- Hold the small gear motor that winds on the air filter of a chiller. It sits behind an upright steel wall, and its pinion meshes with a gear in front.
- Datum: the motor's shaft axis, which runs across the cabinet, and the motor's mounting face.
- Motor: a 12 mm boss round the shaft, and two M3 threads 13.4 mm above and below the axis, 0.75 mm ahead of it. The body is 37 mm in diameter, centred 7 mm behind the axis.
- The wall's rear face is 12.4 mm ahead of the axis. It has two 4.5 mm holes 37.8 mm above the axis, 10 and 28 mm from the mounting face on the motor's side.
- Screws enter from the wall's front.
- The condenser's end plate begins 22 mm below the axis.
- At stall the pinion's teeth push with 33 N, centred 15 mm outside the mounting face.
- Quantity: 2,000 a year.

The motor's body comes within 0.9 mm of the wall, so no flange fits between them. The bracket therefore holds the wall above the motor, with a flange 38 mm wide and 24 mm high, and its motor plate hangs down from there.

It is 1.5 mm galvanised sheet, laser-cut and bent once. Below the flange, the plate's front edge stands 3 mm off the wall, clear of the bend. The plate ends 20 mm below the shaft, 2 mm above the condenser.

The tooth force acts about 14 mm from the plate. If all of it worked across the 24 mm bend, the stress would be 33 x 14 / (24 x 1.5² / 6), about 50 MPa, which this steel carries.

A 12.4 mm hole places the motor's boss to within 0.2 mm. Two 3.4 mm holes take its screws. In place of loose nuts, the flange has two extruded M4 collars, which give 2.8 mm of thread in 1.5 mm sheet.

The model, in build123d:

```python
"""Drive bracket, drawn in the cabinet's frame: x to the right from the middle, y back from the front, z up from the floor.

The motor's mounting face is at x = -143, its shaft axis at y = 85.9, z = 410.2.
"""

from math import radians, sin, sqrt
from build123d import *

RIGHT, BACK, UP = Vector(1, 0, 0), Vector(0, 1, 0), Vector(0, 0, 1)
LEFT, FRONT, DOWN = -RIGHT, -BACK, -UP
CUT = Mode.SUBTRACT
LOW = (Align.CENTER, Align.CENTER, Align.MIN)
SIDES = (-1, 1)
HALF = 190.5
DEPTH = 640
SKIN, SHEET, BASE_T = 1.2, 1.5, 2.5
DIMPLE = 2.7
COLLAR = 1.3
FRAME = HALF - SKIN - DIMPLE
WALL_Y, REAR_Y = 72, DEPTH - SHEET  # bulkhead's front face, rear panel's inner face
BASE_Y = 16
SKIRT_Z = 54
SHELF_Z = 400
LIP_Y = 9
CLEAR = {3: 3.4, 4: 4.5, 5: 5.5, 6: 6.6}
CASTOR_H = 70
DECK = CASTOR_H + BASE_T
SLOPE_Z = 475
SLOPE = Plane((0, LIP_Y, SLOPE_Z), x_dir=RIGHT, z_dir=FRONT + UP)
ROW = 56
KEY_X = -116
SCREEN_DEEP = 8.5
KEY_BOARD_Z = -10
BOARD_T = 1.6
BOSS_DEEP, BOSS_ROW, BOSS_X = 26, 95, (-174, -72, 174)
SCREEN_BOSSES = [(s * 58, ROW + t * 30) for s in SIDES for t in SIDES]
KEY_BOSS_X = 17
TAKE_Z = 394
SPINDLE_Y = 36
SPINDLE_L = 300
JOURNAL_L = 5
MODULE = 1.5
GEAR_TEETH = 40
PINION_TEETH = 30
MESH_ANGLE = 18
GEAR_X = -SPINDLE_L / 2 - JOURNAL_L
PINION_AT = Vector(GEAR_X, SPINDLE_Y, TAKE_Z) + BACK.rotate(Axis.X, MESH_ANGLE) * MODULE * (GEAR_TEETH + PINION_TEETH) / 2
DRIVE = Plane(PINION_AT + RIGHT * 12, x_dir=UP, z_dir=LEFT)  # the gear motor's face
DRIVE_HOLES = [(s * 13.4, -0.75) for s in SIDES]
LEAF_T = 0.2
LEAF_ROOT = (63.5, 94)
LEAF_SCREW_Z = 84
TUBE_PITCH = 25.4
ROWS = 4
ROW_TUBES = 11
COIL = Vector(0, 123, 238)
COIL_SCREW_X = 145
COIL_SCREW_Z = 120
COIL_DEEP = COIL.Y - WALL_Y - SHEET
SHROUD_Y = 194
FAN_HOLES = 230
CIRCUIT = [COIL + Vector(0, ((ROWS - 1) / 2 - row) * sin(radians(60)), (-1) ** row * (k - (ROW_TUBES - 1.5) / 2)) * TUBE_PITCH
           for row in range(ROWS) for k in range(ROW_TUBES)]
PIPE_X = -170
STUB_X = -135
COMPRESSOR = Vector(-42, 400, DECK)
COMPRESSOR_FEET = [COMPRESSOR + (s * 62, t * 112, 0) for s in SIDES for t in SIDES]
EVAPORATOR = Vector(-120, 577.5, 237)
BOIL_IN, BOIL_OUT = (Vector(STUB_X, EVAPORATOR.Y - 21, EVAPORATOR.Z + s * 86) for s in SIDES)
HOT_TEE, COLD_TEE = (Vector(PIPE_X, y, BOIL_IN.Z) for y in (200, 510))
TEE_STOP, VALVE_STOP, LINK_L = 5, 13, 52
HOT_VALVE, EXPANSION = HOT_TEE + BACK * (TEE_STOP + LINK_L + VALVE_STOP), COLD_TEE + FRONT * (TEE_STOP + LINK_L + VALVE_STOP)
DRIER = Vector(PIPE_X, 362, CIRCUIT[-1].Z)
BRACKET_X = PIPE_X + 17
LUG_T = 2
VALVE_HOLES, CLIP_HOLE = [Vector(BRACKET_X - PIPE_X - LUG_T, s * 16, -14) for s in SIDES], Vector(BRACKET_X - PIPE_X - LUG_T, 0, 24)
MANIFOLD = Vector(106, REAR_Y, 465)
SUPPLY_DEEP = 55
MANIFOLD_HOLES = [Vector(s * 11, 0, t * 10) for s in SIDES for t in SIDES]
CASING_T = 42
COVER_T = 14
PUMP_PCD = 85
PORT_Z = 25
PUMP_BOLTS = [(s * PUMP_PCD / sqrt(8), t * PUMP_PCD / sqrt(8)) for s in SIDES for t in SIDES]
MOTOR_H, MOTOR_FEET = 71, [(s * 56, z) for s in SIDES for z in (-45, -135)]
PUMP = Plane((115, REAR_Y - SUPPLY_DEEP - PORT_Z, DECK + MOTOR_H), x_dir=LEFT, z_dir=BACK)
TANK_FEET = [Vector(x, y, SHELF_Z) for x in (85, 142) for y in (287, 390)]
BOARD = Vector(-98, 225, SHELF_Z - SHEET + 10)
BOARD_SIZE = (160, 120)
BOARD_HOLES = [(s * (BOARD_SIZE[0] / 2 - 5), t * (BOARD_SIZE[1] / 2 - 5)) for s in SIDES for t in SIDES]
SUPPLY = Vector(-128, 425, SHELF_Z)
RELAYS = [Vector(-45, y, SHELF_Z) for y in (440, 545)]
SPLASH_X = 4
M4 = "ISO7380 M4x6"
BASE_SEATS = [(y, SKIRT_Z) for y in (160, 490)]
WALL_SEATS, REAR_SEATS = ([(y, z) for z in (270, 480)] for y in (WALL_Y + 14, DEPTH - 14))
COIL_SEATS = [(s * COIL_SCREW_X, COIL.Z + t * COIL_SCREW_Z) for s in SIDES for t in SIDES]
SCREWS = {
    "Ledge screw": (M4, [(s * 50, BASE_Y - SKIN, SKIRT_Z) for s in SIDES], FRONT),
    "Bulkhead screw": (M4, [(s * 80, WALL_Y + 12, DECK + SHEET) for s in SIDES], UP),
    "Rear screw": (M4, [(s * 165, DEPTH, SKIRT_Z) for s in SIDES], BACK),
    "Shelf front screw": (M4, [(x, WALL_Y, 429) for x in (-60, 174)], FRONT),
    "Shelf rear screw": (M4, [(s * 165, DEPTH, SHELF_Z + 10) for s in SIDES], BACK),
    "Top screw": (M4, [(s * 130, DEPTH + SKIN, 540) for s in SIDES], BACK),
    "Left screw": (M4, [(-FRAME - SKIN, y, z) for y, z in BASE_SEATS + WALL_SEATS + REAR_SEATS], LEFT),
    "Right screw": (M4, [(FRAME + SKIN, y, z) for y, z in BASE_SEATS + WALL_SEATS + REAR_SEATS], RIGHT),
    "Condenser screw": (M4, [(x, WALL_Y, z) for x, z in COIL_SEATS], FRONT),
    "Shroud screw": (M4, [(x, COIL.Y + COIL_DEEP + SHEET, z) for x, z in COIL_SEATS], BACK),
    "Fan screw": ("ISO7380 M4x10", [(s * FAN_HOLES / 2, SHROUD_Y + 4, COIL.Z + t * FAN_HOLES / 2) for s in SIDES for t in SIDES], BACK),
    "Evaporator screw": (M4, [(EVAPORATOR.X - 18, DEPTH, EVAPORATOR.Z + s * 35) for s in SIDES], BACK),
    "Drive bracket screw": (M4, [(DRIVE.origin.X + dx, WALL_Y, 448) for dx in (10, 28)], FRONT),
    "Splash wall screw": (M4, [(SPLASH_X - 12, y, SHELF_Z + SHEET) for y in (140, 320, 610)], UP),
    "Relay screw": (M4, [p + (0, s * 30, 2) for p in RELAYS for s in SIDES], UP),
    "Tank screw": (M4, [p + DOWN * SHEET for p in TANK_FEET], DOWN),
    "Hatch screw": (M4, [(x, DEPTH + SKIN, z) for x, z in ((46, 100), (46, 190), (160, 212))], BACK),
    "Valve bracket screw": (M4, [(BRACKET_X + 16, p.Y, DECK + BASE_T) for p in (HOT_VALVE, DRIER, EXPANSION)], UP),
    "Valve screw": (M4, [p + hole for p in (HOT_VALVE, EXPANSION) for hole in VALVE_HOLES] + [DRIER + CLIP_HOLE], LEFT),
    "Manifold screw": ("ISO7380 M5x10", [MANIFOLD + p + BACK * SHEET for p in MANIFOLD_HOLES], BACK),
    "Compressor bolt": ("ISO4017 M6x35", [p + UP * 24 for p in COMPRESSOR_FEET], UP),  # set with thread locker
    "Motor bolt": ("ISO4017 M6x16", [PUMP.from_local_coords((x, 7 - MOTOR_H, z)) for x, z in MOTOR_FEET], UP),
    "Pump screw": ("ISO4762 M6x70", [PUMP.from_local_coords((x, y, CASING_T + COVER_T)) for x, y in PUMP_BOLTS], BACK),
    "Drive screw": ("ISO7045 M3x4", [DRIVE.from_local_coords((x, y, SHEET)) for x, y in DRIVE_HOLES], LEFT),
    "Supply screw": ("ISO7045 M3x4", [SUPPLY + (s * 38.5, t * 58.5, -SHEET) for s in SIDES for t in SIDES], DOWN),
    "Board screw": ("ISO7045 M3x6", [BOARD + (x, y, BOARD_T) for x, y in BOARD_HOLES], UP),
    "Fascia screw": ("TAPPING 3.5x13", [SLOPE.from_local_coords((x, BOSS_ROW, -BOSS_DEEP - SHEET)) for x in BOSS_X], -SLOPE.z_dir),
    "Screen screw": ("TAPPING 2.9x8", [SLOPE.from_local_coords((x, y, -SCREEN_DEEP - BOARD_T)) for x, y in SCREEN_BOSSES], -SLOPE.z_dir),
    "Key board screw": ("TAPPING 2.9x8", [SLOPE.from_local_coords((KEY_X + s * KEY_BOSS_X, ROW, KEY_BOARD_Z - BOARD_T)) for s in SIDES], -SLOPE.z_dir),
    "Tensioner screw": ("TAPPING 2.9x6.5", [(x, LEAF_ROOT[0] - LEAF_T, LEAF_SCREW_Z) for x in (-110, 0, 110)], FRONT),
}


def seat(at, way, x_dir=None):
    return Plane(at, x_dir=x_dir, z_dir=way).location


def block(x, y, z, mode=Mode.ADD):
    with Locations(Vector(sum(x), sum(y), sum(z)) / 2):
        Box(*(abs(b - a) for a, b in (x, y, z)), mode=mode)


def rods(points, way, d, length, mode=Mode.ADD):
    with Locations(*[seat(p, way) for p in points]):
        Cylinder(d / 2, length, align=LOW, mode=mode)


def bores(points, way, *steps):
    """Stepped holes: (diameter, depth from the mouth)."""
    for d, depth in steps:
        rods(points, way, d, depth, CUT)


def prism(plane, span, outline, mode=Mode.ADD):
    """An outline on XY, XZ or YZ, between two coordinates of the third axis."""
    way = Vector([abs(c) for c in plane.z_dir])
    if isinstance(outline, list):
        outline = Face(Wire.make_polygon(outline))
    extrude(Pos(way * min(span)) * plane.location * outline, abs(span[1] - span[0]), dir=way, mode=mode)


def fold(plane, span, line, t, r=None):
    """Sheet bent along a line, with the metal on the line's left and an inside radius r."""
    p = [Vector(q) for q in line]
    lefts = [UP.cross(b - a).normalized() for a, b in zip(p, p[1:])]
    far = [q + (a + b) * t / (1 + a.dot(b)) for q, a, b in zip(p, lefts[:1] + lefts, lefts + lefts[-1:])]
    with BuildSketch() as section:
        Polygon(*p, *far[::-1], align=None)
        for near, other, a, b in zip(p[1:], far[1:], lefts, lefts[1:]):
            for corner, outer in ((near, a.cross(b).Z > 0), (other, a.cross(b).Z < 0)):
                fillet(section.vertices().sort_by_distance(corner)[0], (r or t) + t * outer)
    prism(plane, span, section.sketch)


def shank(standard):
    return [float(n) for n in standard.split()[1].lstrip("M").split("x")]


def clearance(name, depth):
    standard, points, way = SCREWS[name]
    rods(points, -way, CLEAR.get(shank(standard)[0], shank(standard)[0] + 0.5), depth, CUT)


def under(name, depth):
    """The places where a set of screws enters the piece that it draws on."""
    _, points, way = SCREWS[name]
    return [Vector(p) - way * depth for p in points], -way


def collars(points, way, t, d=4):
    """Extruded and tapped holes."""
    rods(points, way, d + t, t + COLLAR)
    rods(points, way, d, t + COLLAR, CUT)


x, y, z = DRIVE.origin.X - SHEET, WALL_Y + SHEET, DRIVE.origin.Z
with BuildPart() as bracket:
    fold(Plane.XY, (436, 460), [(x, y + 38), (x, y), (x + 38, y)], SHEET)
    block((x, x + SHEET), (y + 2 * SHEET, y + 38), (z - 20, 436))
    bores([DRIVE.origin], LEFT, (12.4, SHEET))
    clearance("Drive screw", SHEET)
    collars(*under("Drive bracket screw", SHEET), SHEET)

result = bracket.part
```
